Design the piece that joins a drone's arm to its round motor pod.

- The arm is a 35 mm aluminium tube, bonded in and rising toward the pod at 20° to the horizontal. Its end stops 60 mm short of the pod's vertical axis, measured along the tube.
- A 3 mm pin goes into the tube from below, 18 mm from its end.
- The pod is an aluminium cup 93 mm across with a wall 49 mm high. The tube's axis meets that wall 24.3 mm below its upper rim. The joint to the pod is permanent and needs at least 4 mm of free wall above and below it.
- Three wires, 7 mm across together, pass through into the pod.
- Loads: 66 N of lift on the pod's axis, and up to 5.3 N m of bending that comes and goes twice a turn of the propeller.
- 720 a year.

A permanent joint to an aluminium cup means welding, so the sleeve is 6061 like the pod. It is turned from tube, and its end is then milled on an angle plate to a 93 mm saddle that meets the pod's wall 20° off square.

The tube enters a 35.2 mm bore, 34 mm deep, which leaves 0.1 mm all round for adhesive. It stops on a shoulder with a 34 mm hole, wide enough for the wires.

The outside is 40 mm, necked to 38 mm toward the pod. Cut at 20°, a 38 mm neck covers 38 / cos 20° = 40.4 mm of the 49 mm wall and leaves 4.1 mm above and 4.5 mm below. At 40 mm only 3.0 mm would remain above.

Apart from the chamfered mouth, the thinnest wall, 1.4 mm, lies at the bottom of the bore. Lift and propeller bending together put about 9 N m on it, which is under 7 MPa. Anodising waits until after welding.

The part in CadQuery (millimetres):

```python
"""Pod sleeve. z runs along the tube's axis, from the mouth at z = 0 toward the pod; +x is the underside, where the pin goes in."""

import math
import cadquery as cq


def sin(angle):
    return math.sin(math.radians(angle))


def cos(angle):
    return math.cos(math.radians(angle))


GLUE = 0.2
TUBE_D = 35
SWEEP = 20
PIN_D = 3
SLEEVE_D, SLEEVE_L, SLEEVE_REACH, SLEEVE_SEAT, SLEEVE_PIN = 40, 55, 94, 34, 16
SLEEVE_NECK, NECK_START = 38, 30  # necked for the weld, which has a land of 4 above and below it on the pod
POD_D = 93


def half_section(*profiles):
    """The section of a turned piece, from runs of (diameter, z)."""
    points = [(d / 2, z) for profile in profiles for d, z in profile]
    return cq.Workplane("XZ").polyline(points).close()


SLEEVE_OUTSIDE = [(SLEEVE_D - 2, 0), (SLEEVE_D, 3), (SLEEVE_D, NECK_START), (SLEEVE_NECK, NECK_START + 3), (SLEEVE_NECK, SLEEVE_L)]
SLEEVE_BORE = [(TUBE_D + 1, 0), (TUBE_D + GLUE, 0.4), (TUBE_D + GLUE, SLEEVE_SEAT), (TUBE_D - 1, SLEEVE_SEAT), (TUBE_D - 1, SLEEVE_L)]

pod = (
    cq.Workplane(cq.Plane(origin=(0, 0, SLEEVE_REACH), xDir=(0, 1, 0), normal=(-cos(SWEEP), 0, sin(SWEEP))))
    .circle(POD_D / 2)
    .extrude(150 / 2, both=True)
)
pin = cq.Workplane("YZ", origin=(0, 0, SLEEVE_PIN)).circle((PIN_D + 0.1) / 2).extrude(SLEEVE_D)

sleeve = (
    half_section(SLEEVE_OUTSIDE, SLEEVE_BORE[::-1])
    .revolve(360, (0, 0, 0), (0, 1, 0))
    .cut(pod)
    .cut(pin)
)

result = sleeve
```
